This bar forms the upright outer edge of a folding music desk, one on each side, so 120,000 are needed a year. It links two 3 mm rivet pivots, 220 mm apart. At the upper one, its back lies on another strip, and the rivet's 5.5 mm head lies on its front. At the lower one, the strip behind it stands 4 mm further forward, and the ledge for the music bears on its front. Both joints turn each time the desk is folded, and are squeezed so that they turn with some drag. The frame's own diagonal carries the ledge, so the bar is loaded mainly by pages that lean on it: up to 5 N across its middle with the desk laid flat.

The bar needs two flat eyes in planes 4 mm apart, so it is a strip with one crank. Mild steel, 1.5 mm thick and 6.5 mm wide, is enough: 5 N in mid-span gives 275 N mm on a modulus of 2.4 mm³, or about 113 MPa.

The ends widen to 8 mm round the 3.3 mm holes. That leaves 2.35 mm of metal beside each hole, just over one and a half thicknesses, so that piercing doesn't bulge the edge.

The crank rises at 30 degrees and starts 6 mm from the upper hole. The rivet's head reaches only 2.75 mm, so it lies wholly on flat metal. The crank is finished about 14 mm from the hole, and the rest of the bar is straight. Its bends have an inside radius of one thickness.

A progressive die pierces, trims, cranks and cuts off the bar, and it is powder coated before riveting.

The model, in CadQuery:

```python
"""Side bar."""

from math import cos, radians, sin, tan
import cadquery as cq

BAR_L = 220
STRIP_W, STRIP_T, EYE_D = 6.5, 1.5, 8
SIDE_RISE = 4
CRANK = 30
CRANK_AT = 6
DESK_HOLE = 3.3


def sheet_section(length, rise, t):
    """Cranked sheet from the side; the inside radius of each bend is one thickness."""
    s, c = sin(radians(CRANK)), cos(radians(CRANK))
    crank_end = CRANK_AT + 3 * t * tan(radians(CRANK / 2)) + rise / tan(radians(CRANK))
    return (
        cq.Workplane("XZ")
        .moveTo(-EYE_D, 0)
        .lineTo(CRANK_AT, 0)
        .tangentArcPoint((CRANK_AT + 2 * t * s, 2 * t * (1 - c)), relative=False)
        .lineTo(crank_end - t * s, rise - t * (1 - c))
        .tangentArcPoint((crank_end, rise), relative=False)
        .lineTo(length + EYE_D, rise)
        .lineTo(length + EYE_D, rise + t)
        .lineTo(crank_end, rise + t)
        .tangentArcPoint((crank_end - 2 * t * s, rise - t + 2 * t * c), relative=False)
        .lineTo(CRANK_AT + t * s, 2 * t - t * c)
        .tangentArcPoint((CRANK_AT, t), relative=False)
        .lineTo(-EYE_D, t)
        .close()
    )


def strip(length, rise, t=STRIP_T, width=STRIP_W, hole=DESK_HOLE):
    """A strip from the hole at the origin along x, cranked up by rise."""
    ends = [(0, 0), (length, 0)]
    eyes = cq.Workplane("XY").pushPoints(ends).circle(EYE_D / 2).extrude(rise + t)
    outline = (
        cq.Workplane("XY")
        .moveTo(length / 2, 0)
        .slot2D(length + width, width)
        .extrude(rise + t)
        .union(eyes)
        .edges("|Z")
        .filter(lambda e: abs(e.Center().y) > 1)
        .fillet(3)
        .faces(">Z")
        .workplane(origin=(0, 0, 0))
        .pushPoints(ends)
        .hole(hole)
    )
    return outline.intersect(sheet_section(length, rise, t).extrude(EYE_D, both=True))


result = strip(BAR_L, SIDE_RISE)
```
